Please design the steering bearing for a slow field cart's front wheels. One sits at each end of an upright sleeve, so we need 240 a year.

The sleeve is 240 long and 45 outside, with a seat of 36 bore, 31 deep, at each end. The steering pin is 29.94 in diameter and should run with 0.06 of play. Its two shoulders stand 246.5 apart, and 0.5 of that must remain as end float. The lower shoulder is 41 across at its face and has a root fillet of R1.5.

The pin turns by up to 40° and never spins. The lower bearing carries the wheel's 1 kN endways. If a wheel is blocked, 2.7 kN acts at the ground, 350 below the middle of the lower bearing and 560 below the upper. There is mud outside and grease inside.

Slow swinging under load, with grease and dirt, suits a plain bearing. I turn it from cored phosphor-bronze bar, which leaves little to bore out.

A flange takes the end load, so no separate thrust washer is needed. It is 3 thick: 246.5 − 240 − 2 × 3 leaves the 0.5 of float. At 42 across it covers the whole shoulder, and 1 kN on about 460 mm² is 2.2 MPa.

The body is 30 long in the 31 seat. With a blocked wheel the lower bush carries 2.7 × 560 / 210 = 7.2 kN; on 30 x 30 of bore that is 8 MPa.

The outside is 36.08 for a press fit. Pressing in closes the bore, but not by the whole 0.08: the sleeve's wall is only 4.5 and stretches by about 0.02, which leaves about 0.06 for the bush. The bore of 30.08 as drawn would end at 30.02 and give 0.08 of play, 0.02 too much. It must be turned to 30.06 instead, for 30.00 once seated. Both ends of the bore have a 1.5 chamfer, which clears the pin's fillet. A small taper at the nose starts the bush in its seat.

The part in OpenSCAD (millimetres):

```openscad
// Kingpin bush.

$fn = 96;

BUSH_SEAT = 36;
BUSH_LONG = 30;
BUSH_FLANGE = 3;
KINGPIN_D = 30;
KINGPIN_BAR = 42;
KINGPIN_FILLET = 1.5;
TIGHT = 0.08;

function plain_bore(d, start, end, lead = 0.5) = [
    [d / 2 + lead, end],
    [d / 2, end - lead],
    [d / 2, start + lead],
    [d / 2 + lead, start]
];

// Bush with its flange on z = 0; the bore is drawn larger by the whole interference.
module flanged(seat, bore, long, flange, rim, tight, lead = 0.5) {
    r = (seat + tight) / 2;
    outside = [
        [r - 0.4, -long],
        [r, 1 - long],
        [r, 0],
        [rim / 2, 0],
        [rim / 2, flange]
    ];
    rotate_extrude()
        polygon(concat(outside, plain_bore(bore + tight, -long, flange, lead)));
}

flanged(BUSH_SEAT, KINGPIN_D, BUSH_LONG, BUSH_FLANGE, KINGPIN_BAR, TIGHT, KINGPIN_FILLET);
```
